A 25 g toy bug jumps onto its back when a lever under its belly strikes the floor. Design the lever; 100,000 a year. Datum: its pivot, with y to the tail, z up, x across.

- Pivot pin: steel, 1.5 mm, turning with the lever; its knurl, 0.05 mm proud, bites into the lever's bore.
- Belly slot: 1.7 mm wide about x = 0, from y = -33.5 to 4.3. The floor is at z = -11.8; keep 3 mm off it when parked.
- Motor: above the slot, its underside at z = -3.8, from y = -29.6 to -15.6.
- Cam: axis at y = -4.7, z = 5.55; x = 0.85 to 2.45; radius 5.4 when holding, 1.55 when low. The lever must never strike the low side.
- A gear's rim turns beside the cam, up to x = -1.1.
- Swing: 45° down, ended by a fixed stop between radii 2.85 and 4 mm, its face at 35° above +y.
- Spring: coiled round the pivot from x = 0.85, 3 mm across. One leg pushes the lever with 17 N mm, falling to 7.
- Runs greased, and may fire in the air.

The lever rubs on a cam and takes a blow at each jump, so I mould it in acetal, which slides well and is tough.

It is a flat plate 1.4 mm thick, with 0.15 mm free on each side of the slot. The blade reaches 33 mm forward, nearly the slot's full length, and ends in a round head. Parked, the head stays 3.9 mm off the floor. The kick starts with 17/33 = 0.5 N at the tip. That bends the blade with only about 3 MPa.

Firing in the air is far worse. The stop halts the lug, and the blade must take up the spring's (17 + 7)/2 x 0.785 = 9.4 mJ by bending. As a plain bar of 1.4 x 2.2 x 33 = 102 mm³ it would see √(18 x 2800 x 9.4/102) = 68 MPa, and acetal yields at about 65. So the blade is 3.4 mm deep at 15 mm before the pivot. It grows toward the hub and tapers to about 2.1 mm at the head. Its tip then gives at least 0.42 mm for each newton, so the halt takes no more than √(2 x 9.4/0.42) = 6.7 N there. At 18 mm from the tip that makes 6.7 x 18 x 6/(1.4 x 3.4²) = 45 MPa. The deep part stays 4.2 mm off the floor.

The tail is 4.9 mm long. Pointing straight at the cam it still misses the low side: 7.27 - 4.9 - 0.8 = 1.57 mm against 1.55. That alone would be too little for moulded parts with play, but the stop halts the tail 12° short of it, where 0.35 mm is free. A round follower of 0.8 mm radius stands out sideways to x = 2.45, across the cam's whole width, and the spring's leg pushes on it too.

Behind the pivot a lug with a flat face meets the stop over the full 1.4 mm. It must bear the halt in the air too. The blade's 45 MPa mean 45 x 1.4 x 3.4²/6 = 121 N mm at 18 mm from the tip, so 121 x 33/18 = 222 N mm at the pivot and 222/3.4 = 65 N on the lug. Beside the hub, 1.7 mm from that push, a lug 2.4 mm deep would see 65 x 1.7 x 6/(1.4 x 2.4²) = 82 MPa, which is too much. So its underside is filled out, nearly to a radius of 4 mm round the pivot, which still clears the slot's end at 4.3. That makes it 3.6 mm deep there, and it sees 65 x 1.7 x 6/(1.4 x 3.6²) = 37 MPa.

The part in CadQuery (millimetres):

```python
"""Belly lever. Blade, tail with the cam's follower, and the lug whose flat meets the stop; pressed on its pivot.
The tail is so short that the follower can't strike the cam's low side.
It is drawn flat, with the pivot at the origin: x here is the brief's y, y its z, and z its x.
PIVOT, CAM and the outline's points are (y, z) from the toy's own origin, and the sketch moves the outline to the pivot."""

from math import acos, atan2, cos, degrees, hypot, radians, sin, tan
import cadquery as cq

GAP = 0.1  # how far the gate well's cutter stands out of the face
MOTOR_Z = 11.5
LEG_PITCH = 14.2
MIDDLE_Y = 2.4
WHEEL_Y = MIDDLE_Y + LEG_PITCH / 2
WORM_MODULE = 0.5
WHEEL_TEETH = 17
WORM_R = 1.6
WHEEL_R = WORM_MODULE * WHEEL_TEETH / 2
WHEEL_U = WORM_R + WHEEL_R
FLIP_MODULE = 0.3
FLIP_PINION_TEETH = 10
CLUTCH_TEETH = 34
CROSS_Z = MOTOR_Z + WHEEL_U
CAM_Y = WHEEL_Y + FLIP_MODULE * (FLIP_PINION_TEETH + CLUTCH_TEETH) / 2
CAM_X = (0.85, 2.45)
CAM_R = (1.55, 5.4)
PIVOT_Y = 20.8
PIVOT_Z = 11.8
PIVOT_D = 1.5
TAIL = 4.9
FOLLOWER_R = 0.8
LUG = (2.85, 4)
LUG_ANGLE = -10
GATES = {"Crank gear": ((-3.2, 0), 0.6), "Worm wheel": ((2.2, 0), 0.6), "Flip wheel": ((1.8, 0), 0.6), "Clutch gear": ((3, 0), 0.6), "Belly lever": ((-3, -2.3), 1.1)}
WELL_DEPTH, WELL_MARGIN = 0.3, 0.3
LEVER, LEVER_HUB_R, LEVER_HEAD, LEVER_HEAD_R = 1.4, 1.7, (-10.3, 5.8), 1.9
# The blade deepens toward the hub, and the lug is filled out below, to bear the halt when it fires in the air
LEVER_OUTLINE = [(-10.3, 7.6), (-9.2, 4.4), (-7.5, 5.4), (5.8, 4.2), (15.3, 4.2), (19.2, 7.4), (21.8, 9.3), (19.6, 12.8), (16.2, 11.6), (12.6, 8.7), (6, 7.6), (-8.6, 7.45)]
LUG_BACK = [(19.2, 7.4), (21.8, 7.95), (22.9, 8.4), (23.9, 9.3), (24.5, 10.3)]


def polar(r, angle, centre=(0, 0)):
    return centre[0] + r * cos(radians(angle)), centre[1] + r * sin(radians(angle))


def bearing(a, b):
    return degrees(atan2(b[1] - a[1], b[0] - a[0]))


PIVOT, CAM = (PIVOT_Y, PIVOT_Z), (CAM_Y, CROSS_Z)
CAM_REACH = hypot(CAM_Y - PIVOT_Y, CROSS_Z - PIVOT_Z)
PARKED = CAM_R[1] + FOLLOWER_R
TAIL_ANGLE = bearing(PIVOT, CAM) - degrees(acos((CAM_REACH ** 2 + TAIL ** 2 - PARKED ** 2) / (2 * CAM_REACH * TAIL)))


def post(places, r, z, draft):
    """Round posts, or core pins, of radius r at the second z; they thicken toward the first."""
    height = abs(z[1] - z[0])
    radii = (r + height * tan(radians(draft)), r)[::1 if z[1] > z[0] else -1]
    cone = cq.Solid.makeCone(*radii, height)
    return cq.Workplane("XY", origin=(0, 0, min(z))).pushPoints(places).eachpoint(lambda loc: cone.moved(loc), True)


def gate_well(name, face, up):
    """The well round a piece's gate, in a face that looks up (1) or down (-1)."""
    at, d = GATES[name]
    return post([at], d / 2 + WELL_MARGIN, (face + up * GAP, face - up * WELL_DEPTH), 15)


end = polar(TAIL, TAIL_ANGLE)
blade = (
    cq.Workplane("XY", origin=(-PIVOT_Y, -PIVOT_Z, 0))
    .polyline(LEVER_OUTLINE).close().extrude(LEVER / 2, both=True)
    .polyline([PIVOT, *LUG_BACK, polar(LUG[1], LUG_ANGLE, PIVOT)]).close().extrude(LEVER / 2, both=True)
    .moveTo(*LEVER_HEAD).circle(LEVER_HEAD_R).extrude(LEVER / 2, both=True)
)
hub = cq.Workplane("XY").circle(LEVER_HUB_R).extrude(LEVER / 2, both=True)
tail = (
    cq.Workplane("XY")
    .polyline([polar(1.2, TAIL_ANGLE - 90), polar(FOLLOWER_R - 0.05, TAIL_ANGLE - 90, end), polar(FOLLOWER_R - 0.05, TAIL_ANGLE + 90, end), polar(1.2, TAIL_ANGLE + 90)])
    .close()
    .extrude(LEVER / 2, both=True)
)
follower = cq.Workplane("XY", origin=(*end, -LEVER / 2)).circle(FOLLOWER_R).extrude(LEVER / 2 + CAM_X[1])
bore = cq.Workplane("XY").circle(PIVOT_D / 2).extrude(LEVER, both=True)

result = (
    blade.union(hub)
    .union(tail)
    .union(follower)
    .cut(bore)
    .cut(gate_well("Belly lever", -LEVER / 2, -1))
)
```
